This link joins a welding robot's elbow spindle to its wrist and takes cables and two motors inside. With the spindle's axis and end face as datum, the spindle offers a 90 mm spigot, 3.5 mm long, and eight M8 screws on a 73 mm circle round its 56 mm bore; the wrist's mounting face lies 412 mm ahead, 31 to 142 mm to one side of the axis and 77 mm up and down, and two motors, 60 mm square, reach 140 mm back from it, 76 mm to that side and 31 mm above and below. A conduit of 42.5 mm must slide along the axis, fitters must reach the motor plugs, the root sees up to 690 N m of bending amid weld spatter, and 2,000 are needed a year.

One hollow body must hold a line tunnel and, beside it, a room for motors. A356 sand-cast on its mid plane does this with one core for both. An 8 mm partition separates them over the front part, and most outer walls are 7 to 10 mm.

The root is a faceted tube of about 134 mm, and the body widens to about 200 × 154 mm where the motors lie. The tunnel side ends 19 mm short of the wrist face, so that the conduit can leave freely. The motor room opens at the front, 92 × 126 mm, and the wrist slides in with its motors attached.

At the root, 690 N m loads the outermost screws with 4 × 690 / (8 × 0.073) = 4.7 kN, against about 17 kN of preload, so the joint stays closed. Windows of 188 × 74 mm in the side and 112 × 42 mm below give access to plugs and ties. Two dowels place the wrist.

The eight M6 equipment threads on top are blind, so that no spatter falls through them on the motors and their leads. With 8 mm of thread their holes go 11 mm deep, and would pierce the 9 mm roof of the motor room by 2 mm. A pad inside therefore thickens the roof to 13 mm there, which leaves 2 mm under the holes. It ends 63 mm above the axis, level with the top of the front opening, and the motors pass 2 mm below it.

The model, in CadQuery:

```python
"""Forearm.

The origin lies on the spindle's axis, 210 mm behind the spindle's end face. X points to the wrist and Z up; the motors lie towards -Y.
"""

from math import cos, degrees, radians, sin, tan
import cadquery as cq

DRAFT = 1.5
SLOPE = tan(radians(DRAFT))
PLAY = 0.04
LEAD_IN = 0.5
PITCH = {5: 0.8, 6: 1, 8: 1.25, 10: 1.5}
TAP_DRILL = {5: 4.2, 6: 5, 8: 6.8, 10: 8.5}
NOTCH = 3.175  # a gauge blade lies in the two notches of a joint when it stands at zero

ROOT_X, WRIST_JOINT, MOUTH_X, FOREARM_SIDE, FOREARM_WALL, PARTITION = 207, 622, 603, -142, 8, -31
FOREARM_ROWS = [(200, 66, 26, 28, 68, -68, 38), (255, 66, 27, 26, 70, -74, 38), (340, 64, 28, 22, 75, -144, 20), (630, 58, 31, 10, 77, -144, 12)]


def grid(us, vs):
    return [(u, v) for u in us for v in vs]


def oblong(u0, u1, v0, v1):
    return [(u0, v0), (u1, v0), (u1, v1), (u0, v1)]


def inset(corners, by):
    """A convex outline, drawn anticlockwise, with every side moved inward."""
    moved = []
    for before, here, after in zip(corners[-1:] + corners[:-1], corners, corners[1:] + corners[:1]):
        a, b = (cq.Vector(0, 0, 1).cross(cq.Vector(*q) - cq.Vector(*p)).normalized() for p, q in ((before, here), (here, after)))
        corner = cq.Vector(*here) + (a + b) * (by / (1 + a.dot(b)))
        moved.append((corner.x, corner.y))
    return moved


MOTOR_OPENING = oblong(-136, -44, -63, 63)
SIDE_WINDOW, BELLY_WINDOW, BELLY = oblong(368, 556, -37, 37), oblong(424, 536, -108, -66), -78
WRIST_DOWELS = [(-53, -69), (-53, 69)]
CONDUIT_GUIDE_X = 500


def outline(axis, at, corners, r=0):
    """A wire of straight sides across X or Z; real corners are rounded by r, and the slight ridges of a parting line are not."""
    points = [cq.Vector(at, u, v) if axis == "X" else cq.Vector(u, v, at) for u, v in corners]
    wire = cq.Wire.makePolygon(points, close=True)
    if not r:
        return wire
    ways = [(b - a).normalized() for a, b in zip(points[-1:] + points, points + points[:1])]
    sharp = [p for p, a, b in zip(points, ways, ways[1:]) if degrees(a.getAngle(b)) > 12]
    face = cq.Face.makeFromWires(wire)
    return face.fillet2D(r, [v for v in face.Vertices() if any((v.Center() - p).Length < 0.01 for p in sharp)]).outerWire()


def skin(axis, rows):
    """A faceted body through rows of (coordinate, corners, corner radius)."""
    return cq.Workplane(obj=cq.Solid.makeLoft([outline(axis, *row) for row in rows], True))


def drilled(face, spots, *steps):
    """Holes with a drill's tip, sunk into a face in steps of (diameter, depth)."""
    half, z = [(0, 0)], 0
    for d, depth in steps:
        half += [(d / 2, -z), (d / 2, -depth)]
        z = depth
    half.append((0, -z - d / 2 * tan(radians(20))))
    hole = cq.Workplane("XZ").polyline(half).close().revolve(360, (0, 0, 0), (0, 1, 0)).val()
    return face.pushPoints(spots).eachpoint(lambda place: hole.moved(place), True)


def tapped(face, spots, d, depth):
    return drilled(face, spots, (d, depth), (TAP_DRILL[d], depth + 2 * PITCH[d]))


def forearm_section(side, side_half, shoulder, half, motor_side, bevel):
    upper = [(side, side_half), (shoulder, half), (motor_side + bevel, half), (motor_side, half - bevel)]
    return [(side + SLOPE * side_half, 0), *upper, (motor_side - SLOPE * (half - bevel), 0), *[(y, -z) for y, z in upper[::-1]]]


def forearm_body():
    def mouth(back):
        return [(MOUTH_X - back, 80), (MOUTH_X - back, 12), (WRIST_JOINT - 2 - back, PARTITION + 1 - back), (650, PARTITION + 1 - back), (650, 80)]

    belly_pad = skin("Z", [(BELLY + 4, inset(BELLY_WINDOW, -19), 12), (BELLY - 2, inset(BELLY_WINDOW, -16), 10)])
    return (
        skin("X", [(x, forearm_section(*row), 7) for x, *row in FOREARM_ROWS])
        .cut(skin("Z", [(-80, mouth(2)), (0, mouth(0)), (80, mouth(2))]))
        .union(belly_pad)
        # the foot of the belly pad
        .edges(cq.selectors.BoxSelector((400, -130, -77.5), (560, -44, -73), boundingbox=True))
        .fillet(4)
    )


def tunnel_section(row):
    inner = inset(forearm_section(*row), FOREARM_WALL - 1)
    return [*inner[:3], (PARTITION, inner[2][1]), (PARTITION, -inner[2][1]), *inner[-2:]]


def forearm_room():
    (_, *root), (knee_x, *knee), (bulge_x, *bulge), (end_x, *end) = FOREARM_ROWS
    motors = oblong(-134, -39, -67, 67)
    # pad under the roof for the blind equipment holes
    roof_pad = cq.Workplane("XY", origin=(0, 0, 63)).polyline(oblong(470, 565, -110, -60)).close().extrude(5).edges("|Z").fillet(6)
    side_window = cq.Workplane("XZ", origin=(0, -120, 0)).polyline(SIDE_WINDOW).close().extrude(-120 - FOREARM_SIDE + 10).edges("|Y").fillet(12)
    belly_window = cq.Workplane("XY", origin=(0, 0, BELLY - 8)).polyline(BELLY_WINDOW).close().extrude(-50 - BELLY + 8).edges("|Z").fillet(10)
    return (
        skin("X", [(x, inset(forearm_section(*row), wall), 6) for x, row, wall in ((242, root, 12), (knee_x + 4, knee, FOREARM_WALL + 1), (bulge_x + 4, bulge, FOREARM_WALL + 3))])
        .union(skin("X", [(bulge_x - 6, tunnel_section(bulge), 6), (end_x + 4, tunnel_section(end), 6)]))
        .union(skin("X", [(bulge_x + 2, oblong(-132, -41.5, -64, 64), 18), (bulge_x + 10, motors, 18), (590, motors, 18), (600, MOTOR_OPENING, 5), (end_x + 4, MOTOR_OPENING, 5)]))
        .cut(roof_pad)
        .union(side_window)
        .union(belly_window)
    )


body = forearm_body()
room = forearm_room()

# machined faces: root, wrist joint, motor side and belly
faces = cq.Workplane("XY", origin=(ROOT_X, FOREARM_SIDE, BELLY)).box(WRIST_JOINT - ROOT_X, 250, 180, centered=False)
part = body.cut(room).intersect(faces)

# wrist joint
wrist = cq.Workplane("YZ", origin=(WRIST_JOINT, 0, 0))
part = part.cut(tapped(wrist, [*grid((-115, -93, -71), (-69, 69)), (-37.5, -42), (-37.5, 42)], 6, 21))
part = part.cut(drilled(wrist, WRIST_DOWELS, (6, 10), (5.8, 11)))

# spindle seat, with the pocket behind it
seat_r = (90 + PLAY) / 2
spindle_seat = (
    cq.Workplane("XY")
    .polyline([
        (ROOT_X, 0), (ROOT_X, seat_r + LEAD_IN), (ROOT_X + LEAD_IN, seat_r), (ROOT_X + 3, seat_r),
        (ROOT_X + 3, 28), (244, 28), (244, 0),
    ])
    .close()
    .revolve(360, (0, 0, 0), (1, 0, 0))
)
spindle_bolts = [(36.5 * cos(radians(22.5 + 45 * k)), 36.5 * sin(radians(22.5 + 45 * k))) for k in range(8)]
part = part.cut(spindle_seat)
part = part.cut(tapped(cq.Workplane("ZY", origin=(ROOT_X + 3, 0, 0)), spindle_bolts, 8, 26))
part = part.cut(cq.Workplane("XY", origin=(ROOT_X + 4, 0, 66)).slot2D(16, NOTCH).extrude(4))

# side cover
part = part.cut(tapped(cq.Workplane("XZ", origin=(0, FOREARM_SIDE, 0)), grid((362, 462, 562), (-45, 45)), 5, 12))

# cable tie and conduit guide, on the partition
partition = cq.Workplane("XZ", origin=(0, PARTITION - 8, 0))
conduit_guide_bolts = grid([CONDUIT_GUIDE_X], (-23, 23))
part = part.cut(cq.Workplane("XZ", origin=(402, PARTITION - 8, 0)).circle(23).extrude(8))
part = part.cut(tapped(partition, grid([404], (-13, 13)), 5, 11))
part = part.cut(partition.pushPoints(conduit_guide_bolts).circle(5).extrude(6))
part = part.cut(drilled(partition, conduit_guide_bolts, (5.5, 8.5)))

# belly cover
part = part.cut(tapped(cq.Workplane("YX", origin=(0, 0, BELLY)), grid((-110, -64), (414, 546)), 5, 16))

# drains the dry motor room, and so tells of a leaking motor seal
part = part.cut(cq.Workplane("XY", origin=(580, -87, -81)).circle(10).extrude(6))
part = part.cut(tapped(cq.Workplane("YX", origin=(0, 0, -75)), [(-87, 580)], 10, 15))

# equipment holes, blind: the motors lie below
part = part.cut(tapped(cq.Workplane("XY", origin=(0, 0, 77)), grid((480, 505, 530, 555), (-100, -70)), 6, 9))

# equipment holes
part = part.cut(tapped(cq.Workplane("ZX", origin=(0, 62, 0)), grid((-20, 20), (505, 545, 585)), 5, 12))

result = part
```
